Two legs of a table frame need tying together low down, and whatever ties them will be used as a footrest. Please design that piece: 40,000 a year.

The legs are 30 mm wide, 566 mm between centres, and lean 25° from vertical. Fix to their outer faces with two M5 screws in each leg, 70 mm apart along it; the middle of the pair is 171 mm up the leg from the floor. Between the legs there is 536 mm of width and at least 40 mm of depth behind the outer faces.

The piece keeps the frame square when the table is dragged or folded. A resting boot puts 300 N on its upper edge, often in the middle and often wet or greasy. It must be light, as the whole table has a tight mass limit.

Thin sheet can do this if its shape supplies the stiffness. I take 1 mm DC01, 596 mm long so that it covers both legs, and 84 mm high to take screws 70 mm apart in each.

The upper edge is bent back through 65°, which makes it level on the leaning frame: a tread that reaches 17 mm behind the legs' faces. The lower edge has an 8 mm hem. Both are 532 mm long and fit between the legs. A field of about 490 x 45 mm, raised 2 mm, stiffens the flat face.

Twenty-one ribs, 2.5 mm high at 18.6 mm pitch, wrap the front corner for grip and fade out on the tread.

The blank is pressed in one stroke, then trimmed, pierced and powder coated. The field has 45° walls so that it draws without tearing. I estimate yield near 400 N at mid-span, so the 300 N needs a test, and nobody should stand on it.

The model, in CadQuery:

```python
"""Panel. z = 0 lies on the legs; tread and hem reach in between them."""

from math import cos, radians, sin, tan
import cadquery as cq

CORNER_R = 3
PANEL_T = 1
M5_HOLE = 5.5
SIDE_X = 283
LEAN = 25
PANEL_BOLTS = 70
SHELF_L = 532
PANEL_L, PANEL_H, PANEL_R, TREAD, HEM = 596, 84, 3, 22, 8
FIELD_L, FIELD_H, FIELD_Y, FIELD_RISE = 492, 46, -3, 2
RIBS, RIB_PITCH, RIB_R, RIB_H, RIB_FADE = 21, 18.6, 10, 2.5, 20


def panel_form(inset):
    """All that lies behind the panel's outer face (inset 0) or its inner face (inset PANEL_T)."""
    out, bend, deep = PANEL_R + PANEL_T, radians(90 - LEAN), 2 * TREAD
    face, r = PANEL_T - inset, out - inset
    corner, lower = PANEL_H / 2 + r * tan(bend / 2), -PANEL_H / 2 - r
    sunk, nose, fade = RIB_R - RIB_H, RIB_R - inset, radians(RIB_FADE)
    # a drop that wraps the corner and fades out on the tread
    middle = (fade - radians(90)) / 2
    rib = (
        cq.Workplane("XY")
        .moveTo(0, -nose)
        .threePointArc(
            (nose * cos(middle), nose * sin(middle)),
            (nose * cos(fade), nose * sin(fade)),
        )
        .lineTo(0, nose / sin(fade))
        .close()
        .revolve(360, (0, 0, 0), (0, 1, 0))
        .rotate((0, 0, 0), (1, 0, 0), LEAN - 90)
        .val()
    )
    half = PANEL_L / 2 + TREAD
    form = (
        cq.Workplane("YZ", origin=(-half, 0, 0))
        .polyline([(lower, -deep), (lower, face), (corner, face), (corner + (deep + face) / tan(bend), -deep)])
        .close()
        .extrude(2 * half)
        .edges("|X and >Z")
        .fillet(r)
    )
    slim = 2 * inset * tan(radians(22.5))
    outline = (
        cq.Sketch()
        .rect(FIELD_L + 2 - slim, FIELD_H + 2 - slim)
        .vertices()
        .fillet(6 - slim / 2)
    )
    field = (
        cq.Workplane("XY", origin=(0, FIELD_Y, face))
        .placeSketch(outline)
        .extrude(FIELD_RISE, taper=45)
    )
    centre = (0, PANEL_H / 2 + (out - sunk) * tan(bend / 2), PANEL_T - sunk)
    ribs = (
        cq.Workplane("XY", origin=centre)
        .rarray(RIB_PITCH, 1, RIBS, 1)
        .eachpoint(lambda loc: rib.moved(loc), useLocalCoordinates=True)
    )
    return form.union(field).union(ribs)


shelf = (
    cq.Workplane("YZ", origin=(-SHELF_L / 2, 0, 0))
    .polyline([
        (-PANEL_H, PANEL_H),
        (-PANEL_H, -HEM),
        (0, -HEM),
        (PANEL_H / 2, -TREAD),
        (PANEL_H, PANEL_H / 2 * tan(radians(LEAN)) - TREAD),
        (PANEL_H, PANEL_H),
    ])
    .close()
    .extrude(SHELF_L)
)
plate = (
    cq.Workplane("XY")
    .box(PANEL_L, PANEL_H, PANEL_T, centered=(True, True, False))
    .edges("|Z")
    .fillet(CORNER_R)
)
holes = (
    cq.Workplane("XY")
    .rarray(2 * SIDE_X, PANEL_BOLTS, 2, 2)
    .circle(M5_HOLE / 2)
    .extrude(PANEL_T)
)

result = (
    panel_form(0)
    .cut(panel_form(PANEL_T))
    .intersect(shelf.union(plate))
    .cut(holes)
)
```
